Light must not enter a film magazine through the 14.6 × 7.2 mm slot in its roof, in which a button with a 6.8 mm neck slides 5 mm. This light trap fills the 6.7 mm gap between the roof and the carrier plate below; it stays on the plate while a 0.3 mm steel disc, 20 mm across, slides under it with the button, and the lid, which forms half of the roof, closes over it. The slot reaches 11 mm to the left and 3.6 mm to the right of the button's rest position, the spring that returns the button gives only 4 N at its weakest, and 200 are needed a year.

The trap must press on the roof all round the slot, yet barely drag on the moving disc. Soft felt does that, and it gives way when the lid slides over it. It must be black, since pale felt lets light through. Foam would grip the disc harder.

I cut it 8 mm thick for the 6.7 mm gap, so it is squeezed by 1.3 mm, and by 1.6 mm over the disc. The outline is 30 × 24 mm. It overlaps the roof's slot by at least 6 mm on every side, which makes a long path for light.

The slot for the neck is 7.2 mm wide and long enough for the 5 mm stroke, with 0.2 mm of clearance a side. What light comes down beside the neck meets the steel disc.

It is cut flat with a knife, and glued to the plate outside the disc's path.

CAD program (CadQuery, mm):

```python
"""Button felt. Soft (SAE F-26), black, and squeezed between the roof and the carrier plate with its sliding steel disc: it shuts off the gap under the roof's slot. The button rests at x = 60.5, y = -36, and slides toward -x; z = 0 is the top of the plate."""

import cadquery as cq

SEAM = -36
BUTTON_FELT_T = 8
BUTTON_X = 60.5
BUTTON_TRAVEL = 5

result = (
    cq.Workplane("XY", origin=(BUTTON_X - BUTTON_TRAVEL / 2, SEAM, 0))
    .rect(BUTTON_TRAVEL + 2 * 12.5, 2 * 12)
    .extrude(BUTTON_FELT_T)
    .edges("|Z")
    .fillet(2)
    .cut(
        cq.Workplane("XY", origin=(BUTTON_X - BUTTON_TRAVEL / 2, SEAM, 0))
        .slot2D(BUTTON_TRAVEL + 7.2, 7.2)
        .extrude(BUTTON_FELT_T)
    )
)
```
